A rectangular funnel guides pouches into cartons, and this part closes its frame at the front. Take the middle of the frame's top edge as zero. Two side bars, 6 mm thick and reaching from 0 to 74 mm below the top, butt against the part's rear face; their outer sides are 542 mm apart. A sheet-metal rim rests on the top edge. Two flap pins, 490 mm apart and 60 mm below the top, turn at right angles to the part in pressed-in plain bushes, 14 mm outside and 6 mm long. Allow 100 N downward at mid-length from a leaning hand. It is wiped down daily; 240 are needed a year.

The bushes are 6 mm long, so 6 mm plate in 304 gives them their full seat without bosses. Each hole is drilled and reamed to 14 H7 in a jig, which keeps the 490 mm spacing for free-turning pins. A 0.5 mm chamfer on one side leads the bush in.

Depth is needed only at the ends. There, two ears 40 mm wide reach 74 mm down. They leave 7 mm of metal under and inside each hole, and cover the end of the side bar for welding, but for a corner radius of 5 mm.

Between the ears the bar is 25 mm deep. A hand's 100 N over 542 mm bends it with 13.6 N m, and its section modulus of 625 mm³ keeps that to 22 MPa. The bar is 542 mm long, flush with the frame's sides. Laser cutting makes the outline in one pass, and no bend is needed.

The part in CadQuery (millimetres):

```python
"""Funnel front bar."""

import cadquery as cq

BOTH = (-1, 1)
LEAD_IN = 0.5  # chamfer at the mouth of a fit
PLATE = 6
FLAP_X = 245
FLAP_GAP = 20
SHORT_PIN_Z = 1130
FUNNEL_Z = 1190
FRAME_X = FLAP_X + FLAP_GAP + PLATE
FRONT_BAR_H = 25
PIN_D = 12
BUSH_WALL = 1
PIN_BUSH_D = PIN_D + 2 * BUSH_WALL

pin = SHORT_PIN_Z - FUNNEL_Z
lug_x = (FLAP_X - 14 + FRAME_X) / 2
lug_z = (pin - 14 - 5) / 2

bar = (
    cq.Workplane("XZ")
    .center(0, -FRONT_BAR_H / 2)
    .rect(2 * FRAME_X, FRONT_BAR_H)
    .extrude(-PLATE)
)
lugs = (
    cq.Workplane("XZ")
    .pushPoints([(s * lug_x, lug_z) for s in BOTH])
    .rect(FRAME_X - FLAP_X + 14, -5 - (pin - 14))
    .extrude(-PLATE)
)
holes = (
    cq.Workplane("XZ")
    .pushPoints([(s * FLAP_X, pin) for s in BOTH])
    .circle(PIN_BUSH_D / 2)  # H7
    .extrude(-PLATE)
)

result = (
    bar.union(lugs)
    .cut(holes)
    .faces(">Y")
    .edges("%CIRCLE")
    .chamfer(LEAD_IN)
    .edges("|Y")
    .edges("<Z")
    .fillet(5)
)
```
